Each of 50,000 cabinet latches a year needs a stop piece that turns with the shaft and limits it to 90°, anticlockwise on some doors and clockwise on others. Angles run anticlockwise from the right, seen from outside: the 14.92 mm shaft thickens to 15.86 mm within this piece, where it has keys out to 9.2 mm radius at 25–65°, 115–155°, 210–240° and 300–330°, and the round well it lies in, 26.5 mm across, has stops at 75–105° and 255–285°, from 11 mm radius outward and 3.5 mm high. A shaft flange 21.6 mm across presses on it 3.5 mm above the well's floor, where an O-ring lies in a 17.2 mm gland; the torque at the stops is 10.6 N m, rain reaches it, and the shaft should be able to run just under 1° past each end.

Two hands from one piece means a flat washer that can be turned over. The key pattern is symmetrical left to right but not top to bottom, so it fits only one way on each face. I press and sinter it in stainless steel: it is one outline through its whole 3.5 mm thickness, and rust would jam it.

Two wings reach 13 mm radius, at 105–165° and 285–345°. Each is 60° wide, which leaves exactly 90° between the 30° stops. Turned over, they lie on the other side of the stops and give the other hand.

At 10.6 N m the wings bear on the stops at about 75 MPa. The notches are 1.5° wider than the keys, so the shaft runs 0.75° past each end. The 16 mm bore clears the shaft by 0.07 mm a side and, with the keys in their notches, still covers the O-ring's gland.

CAD program (OpenSCAD, mm):

```openscad
// Limiter. Its play on the keys lets the shaft run a little past each end, so that the slot in the
// latch's housing, not the stop, lines up the handle as it folds in.

$fn = 96;

BEARING_D = 15;
TURN = 90;
FLANGE_D = 21.6;
JOURNAL_D = BEARING_D - 0.08;
KEY_R = 9.2;
KEYS = [[25, 40], [115, 40], [210, 30], [300, 30]]; // start and width in degrees; the limiter fits one way, or turned over for the other hand
LIMITER_T = 3.5;
LIMITER_R = 13;
LIMITER_BORE_D = 16;
STOP_ANGLE = 30;
KEY_PLAY = 1.5;
FILLET_R = 0.3;

wing = 180 - TURN - STOP_ANGLE;

function polar(radius, angle) = radius * [cos(angle), sin(angle)];

module sector(inner, outer, start, angle) {
    steps = ceil($fn * angle / 360);
    polygon(concat(
        [for (i = [0:steps]) polar(outer, start + angle * i / steps)],
        [for (i = [steps:-1:0]) polar(inner, start + angle * i / steps)]
    ));
}

// the flange's outline with its two wings
module flat() {
    circle(d = FLANGE_D);
    for (middle = [90, 270])
        sector(LIMITER_BORE_D / 2, LIMITER_R, middle + STOP_ANGLE / 2, wing);
}

module limiter() {
    linear_extrude(LIMITER_T)
        difference() {
            // round the wings' tips, then their roots
            offset(r = -FILLET_R) offset(delta = FILLET_R)
                offset(r = FILLET_R) offset(delta = -FILLET_R)
                    flat();
            circle(d = LIMITER_BORE_D);
            for (key = KEYS)
                sector(JOURNAL_D / 2, KEY_R + 0.1, key[0] - KEY_PLAY / 2, key[1] + KEY_PLAY);
        }
}

limiter();
```
